A small solar rover needs a floor that ties its two side walls together behind the middle axle and carries the motor mount; 50,000 are needed a year. Measure x forward from the driven axle's centre, y left from the mid-plane and heights from that axle: the next axle is at x 40.5, and the walls are 3 mm thick, 43 mm apart inside, with 11 × 3 mm slots centred at x 11 and 29, height 1.7. The mount (23 g with motor) stands at height 3.2 on two 4.6 mm posts at x 24 and 32, y −6, which reach down 2.7 mm and take screws with 7 mm flanges from below, and has a 3 mm peg at x 31, y −14; its body fills a 14 mm radius about x 7, height 12.2, from y −8 to 10, a gear of 12.3 mm radius turns on the axle at y −12 to −15.5, and a bearing at the right wall reaches x 2.7.

The motor mount dips below the floor's top, so the board has to go round it. It is 3 mm faced foam cut on a steel-rule die, which makes the bay, holes and tabs in one stroke.

The bay runs in from the rear edge to x 18.5. At the floor's top the mount reaches x 17.7, which leaves 0.8 mm. Two arms 4 mm wide remain beside the bay and carry the rear tabs. They stop at x 3, because floor and axle lie at the same height, and so clear the right bearing by 0.3 mm.

The tabs are 11.4 mm long for the 11 mm slots, so no gap opens with 0.2 mm of error on each cut. Their corners have 0.6 mm radii to lead them in.

The post holes are 4.9 mm. The 7 mm flanges overlap them all round and squeeze the 3 mm board by 0.3 mm against the 2.7 mm posts. The peg's hole is 3.8 mm: it only has to stop the mount going in the wrong way round.

CAD program (build123d, mm):

```python
"""Rear floor. Here x = 0 is the next axle, 40.5 mm ahead of the driven one, and z = 0 is the board's underside, 0.2 mm above the driven axle's centre."""

from build123d import *

BOARD = 3.0
TAB_GRIP = 0.4  # a tab is this much longer than its slot
TAB = 11.0
TAB_LEAD = 0.6  # lead-in radius at a tab's corners
MIDDLE_X = 0.0
REAR_X = -40.5
WALL_Y = 21.5  # inner face
FLOOR_GAP = 3.0  # each floor ends this far from the axles
REAR_TABS = (-29.5, -11.5)
MOTOR_Y = -6.0  # the motor's face; the mount's two posts stand in line with it
SCREW_X = (-16.5, -8.5)
POST_HOLE = 4.9
KEY_X = -9.5
KEY_Y = -14.0
KEY_HOLE = 3.8
BAY = [(-24.5, 17.5, 1.0), (-22.0, 9.0, 1.0)]  # left half of the rear floor's notch for motor and gear


def outline(corners):
    """A sketch through (x, y) or (x, y, radius) corners."""
    area = sum(a[0] * b[1] - a[1] * b[0] for a, b in zip(corners, [*corners[1:], corners[0]]))
    with BuildSketch() as sketch:
        with BuildLine():
            Polyline([c[:2] for c in corners][::1 if area > 0 else -1], close=True)
        make_face()
        for x, y, radius in (c for c in corners if len(c) == 3):
            fillet(sketch.vertices().sort_by_distance((x, y, 0))[0], radius)
    return sketch.sketch


def both_ways(corners, middle=()):
    """The corners, and back along their mirror image in the x axis."""
    return [*corners, *middle, *((c[0], -c[1], *c[2:]) for c in corners[::-1])]


def tab(middle, length, edge, way, across=False):
    """The corners of a tab, one board long, on an edge that is followed anticlockwise."""
    half = way * (length + TAB_GRIP) / 2 * (-1 if across else 1)
    tip = edge + way * BOARD
    corners = [(middle + half, edge), (middle + half, tip, TAB_LEAD), (middle - half, tip, TAB_LEAD), (middle - half, edge)]
    return [(c[1], c[0], *c[2:]) for c in corners] if across else corners


def floor_outline(rear, front, tabs, rear_edge=()):
    """The sketch of a floor that lies between two axles, with its tabs on both sides."""
    left = [(rear + FLOOR_GAP, WALL_Y), *(c for x in tabs for c in tab(x, TAB, WALL_Y, 1)[::-1]), (front - FLOOR_GAP, WALL_Y)]
    return outline(both_ways([*rear_edge, *left]))


with BuildPart() as floor:
    with BuildSketch():
        add(floor_outline(REAR_X, MIDDLE_X, REAR_TABS, [*BAY[::-1], (REAR_X + FLOOR_GAP, BAY[0][1])]))
        with Locations([(x, MOTOR_Y) for x in SCREW_X]):
            Circle(POST_HOLE / 2, mode=Mode.SUBTRACT)
        with Locations((KEY_X, KEY_Y)):
            Circle(KEY_HOLE / 2, mode=Mode.SUBTRACT)
    extrude(amount=BOARD)

result = floor.part
```
